A holding brake grips a friction disc, and this part passes the disc's torque, up to 0.55 N m, to the motor shaft while the disc stays free to float 0.15 mm along it. The shaft offers a seat of 8.96 mm diameter and 6 mm length with a flat 3.9 mm from the axis, next to finished magnets that must not be disturbed by pressing; the disc is 2.4 mm thick with a 1.3 mm boss of 20.2 mm diameter, its opening can follow this part's outline, and this part must enter it from one end during assembly. The motor turns at up to 6,000 r/min, and 30,000 are needed a year.

Torque has to pass twice: from disc to hub, and from hub to shaft. A square does the first and still lets the disc slide. At 13 mm across it leaves 2 mm of wall round the bore and fits well inside the disc's boss. Its corners have a 2 mm radius, so each flat bears out to 4.5 mm from its middle; 0.55 N m is then about 31 N a side.

For the second, the 9 mm bore has a flat of its own. It slips on with 0.04 mm of play, which retaining compound fills, so nothing is pressed near the magnets.

Square, bore and flat all run straight through, so the piece is pressed and sintered and needs no machining. A 0.3 mm bevel at one end leads it into the disc. The bevel starts from a 0.2 mm flat, which spares the punch a sharp edge.

The part in FreeCAD (millimetres):

```python
"""Brake hub. The flat in its bore carries the torque; retaining compound takes up the play."""

import math

import FreeCAD as App
import Part
from FreeCAD import Vector

LEAD_IN, PUNCH_LAND = 0.3, 0.2  # a sintered chamfer ends in a flat
BONDED_PLAY = 0.04
HUB_SEAT_D = 9
HUB_FLAT = 3.9
HUB_AF = 13
HUB_R = 2
HUB_L = 6


def hub_square(length, grow=0):
    side = HUB_AF + 2 * grow
    block = Part.makeBox(side, side, length, Vector(-side / 2, -side / 2, 0))
    corners = [e for e in block.Edges if abs(e.CenterOfMass.z - length / 2) < 1e-6]
    return block.makeFillet(HUB_R + grow, corners)


def hub_bore():
    r = HUB_SEAT_D / 2
    y = HUB_FLAT + BONDED_PLAY / 2
    x = math.sqrt(r**2 - y**2)
    arc = Part.Arc(Vector(-x, y, 0), Vector(0, -r, 0), Vector(x, y, 0))
    flat = Part.LineSegment(Vector(x, y, 0), Vector(-x, y, 0))
    return Part.Face(Part.Wire([arc.toShape(), flat.toShape()]))


core = hub_square(HUB_L, -PUNCH_LAND)
top_edges = [e for e in core.Edges if e.CenterOfMass.z > HUB_L - LEAD_IN]
core = core.makeChamfer(LEAD_IN, top_edges)

hub = hub_square(HUB_L - LEAD_IN).fuse(core).removeSplitter()
hub = hub.cut(hub_bore().extrude(Vector(0, 0, HUB_L))).removeSplitter()

result = hub
Part.show(result)
```
